Gas and oil mist leave a vacuum pump's aluminium oil case through this port, and the mist filter, 127 mm across, stands on it. The datum is the port's face on the case, tapped M30 × 1.5 through about 7.8 mm of wall and covered by a 30 × 38 × 1.5 mm sealing ring; the upper end must be a KF25 face to ISO 2861, 24.5 mm above the datum, with free space behind its rim for a clamp whose jaws reach 5.7 mm below the face. It sees hot oil mist, water and solvent vapour at up to 0.5 bar gauge, must be removable with a hand tool, and is made 2,400 times a year.

A KF25 face needs a smooth flat for the O-ring, a round recess to centre it and a true 15° back, so the port is turned from bar, with face, collar and thread on one axis. That also lets the filter stand upright. I choose 6061 because it grows with the aluminium case, so heat does not loosen the thread or the seal.

The bore is 24 below the KF recess. Below the 40 mm rim, a 28 mm neck leaves 12 mm free before the collar, ample for the clamp's jaws. The collar is 38 across, the same as the sealing ring, and 6 thick. A 3 mm hole in its side takes a hook spanner and stays above the case.

Behind the collar a relief lets the threading tool run out. About 4 turns engage in the case. The relief leaves the thinnest wall, 1.9 mm, but 0.5 bar over the 30 mm thread pulls with only 35 N, or 0.2 MPa there. Tightening pulls far harder: 30 N·m gives about 5 kN, or 32 MPa, still well below the 240 MPa or so at which 6061-T6 yields.

The part in FreeCAD (millimetres):

```python
"""Exhaust flange. The KF25 face lies on z = 0, and the port's face on the case on z = -24.5."""

import math
import FreeCAD as App
import Part
from FreeCAD import Vector


def slope(angle):
    return math.tan(math.radians(angle))


EXHAUST_M = 30
EXHAUST_L = 23
COLLAR_D = 38
COLLAR_T = 6
KF_D = 40
KF_RECESS = 26.2
KF_RECESS_L = 2.5
KF_RIM = 3
KF_TAPER = 15
KF_NECK = 28
KF_BORE = 24
KF_BACK = KF_RIM + (KF_D - KF_NECK) / 2 * slope(KF_TAPER)
PEG_D = 3


def turned(profile):
    """Revolves points (r, z) about z."""
    points = [Vector(x, 0, z) for x, z in profile]
    face = Part.Face(Part.makePolygon(points + points[:1]))
    return face.revolve(Vector(0, 0, 0), Vector(0, 0, 1), 360)


KF_OUTSIDE = [(KF_D / 2, 0), (KF_D / 2, -KF_RIM), (KF_NECK / 2, -KF_BACK)]
KF_INSIDE = [(KF_BORE / 2, -KF_RECESS_L), (KF_RECESS / 2, -KF_RECESS_L), (KF_RECESS / 2, 0)]
EXHAUST_END, RELIEF_W = -EXHAUST_L - 13, 3.15

r = EXHAUST_M / 2
part = turned([
    *KF_OUTSIDE,
    (KF_NECK / 2, COLLAR_T - EXHAUST_L),
    (COLLAR_D / 2, COLLAR_T - EXHAUST_L),
    (COLLAR_D / 2, -EXHAUST_L),
    (r - 1.1, -EXHAUST_L),
    (r - 1.1, -EXHAUST_L - RELIEF_W),
    (r, -EXHAUST_L - RELIEF_W),
    (r, EXHAUST_END + 1),
    (r - 1, EXHAUST_END),
    (KF_BORE / 2, EXHAUST_END),
    *KF_INSIDE,
])
peg_hole = Part.makeCylinder(PEG_D / 2, PEG_D, Vector(0, COLLAR_D / 2, COLLAR_T / 2 - EXHAUST_L), Vector(0, -1, 0))
part = part.cut(peg_hole)  # for a hook spanner

result = part
Part.show(result)
```
